A cable-flown camera hangs in a two-axis gimbal, and this part is the pivot at each end of each axis, 48 a year. It seats on a flat face with an M8 thread behind it and carries a sealed bearing, 8 × 19 × 6 mm, whose inner side stands 11 mm out from that face; it must be fitted from outside through the bearing's empty 19 mm seat. In two of the four places a tube wall with a 4.2 mm hole lies 9.3 to 12.5 mm behind the face and must be pinned too, and in two places a 5 mm hexagon key drives a damper from the outer end, against 4 N m at 20 rpm either way; each pivot carries 235 N across its axis, outdoors in rain.

One pin has to serve all four places, so it combines pivot, screw, locating pin and damper drive. At 48 a year it is turned from 303 stainless bar, which stands rain without plating, and the hexagon is broached.

A 14 mm collar seats on the face and still passes through the 19 mm bearing seat. A 10 mm step at its end touches only the bearing's inner ring. The journal is 8.005 mm, a light press in the bearing.

Behind the M8 thread a 4 mm dog point reaches 12 mm back, which puts 2.7 mm of it in the tube's wall. The 5 mm hexagon socket both tightens the pin and takes the damper's key.

The weakest section is the 6.3 mm thread relief. Even with no help from the collar's face it would see 235 N × 16 mm / 24.5 mm³ = 153 MPa in bending. In the two damped places the damper's torque adds 4000 N mm / 49.1 mm³ = 81 MPa in shear, together √(153² + 3 × 81²) = 208 MPa, still below the roughly 240 MPa yield of the bar. That torque also works to unscrew the pin, so its thread goes in with threadlocker.

CAD program (OpenSCAD, mm):

```openscad
// Pivot pin, seated at z = 0. In two of its four places the dog point pins the tube behind the face.

$fn = 96;
eps = 0.01;

DRILL_POINT = 0.3;  // length of a 118 degree point, in diameters
LEAD_IN = 0.5;
PRESS = 0.01;
PIVOT_BORE = 8;
PIVOT_W = 6;
PIVOT_COLLAR = 11;
PIVOT_JOURNAL = PIVOT_BORE + PRESS / 2;

// A closed outline; a third number chamfers that corner.
module section(points) {
    polygon(chamfered(points));
}

function xy(p) = [p[0], p[1]];

function toward(from, to, distance) =
    xy(from) + (xy(to) - xy(from)) / norm(xy(to) - xy(from)) * distance;

function chamfered(points) = let (n = len(points)) [
    for (i = [0 : n - 1])
        let (
            point = points[i],
            neighbours = [points[(i + n - 1) % n], points[(i + 1) % n]]
        )
        each len(point) > 2
            ? [for (other = neighbours) toward(point, other, point[2])]
            : [point]
];

// A drilled hole, down from its mouth at z = 0.
module drill(d, depth) {
    rotate_extrude()
        polygon([
            [0, eps], [0, -depth - DRILL_POINT * d],
            [d / 2, -depth], [d / 2, eps],
        ]);
}

PIVOT_END = PIVOT_COLLAR + PIVOT_W;
PIVOT_THREAD = [-9, -2];
PIVOT_HEX = 5;
PIVOT_RELIEF = 6.3;
PIVOT_COLLAR_D = 14;
PIVOT_PROFILE = [
    [0, -12], [2, -12, 0.3], [2, PIVOT_THREAD[0]],
    [4, PIVOT_THREAD[0], 0.8], [4, PIVOT_THREAD[1]],
    [PIVOT_RELIEF / 2, PIVOT_THREAD[1]], [PIVOT_RELIEF / 2, 0],
    [PIVOT_COLLAR_D / 2, 0, 0.3], [PIVOT_COLLAR_D / 2, PIVOT_COLLAR - 1, 0.3],
    [5, PIVOT_COLLAR - 1], [5, PIVOT_COLLAR],
    [PIVOT_JOURNAL / 2, PIVOT_COLLAR], [PIVOT_JOURNAL / 2, PIVOT_END, LEAD_IN],
    [0, PIVOT_END],
];

module pivot_socket() {
    drill(PIVOT_HEX, 6.5);
    translate([0, 0, -PIVOT_HEX])
        cylinder(r = (PIVOT_HEX / 2 + 0.03) / cos(30), h = PIVOT_HEX + eps, $fn = 6);
}

module pin() {
    difference() {
        rotate_extrude() section(PIVOT_PROFILE);
        translate([0, 0, PIVOT_END]) pivot_socket();
    }
}

pin();
```
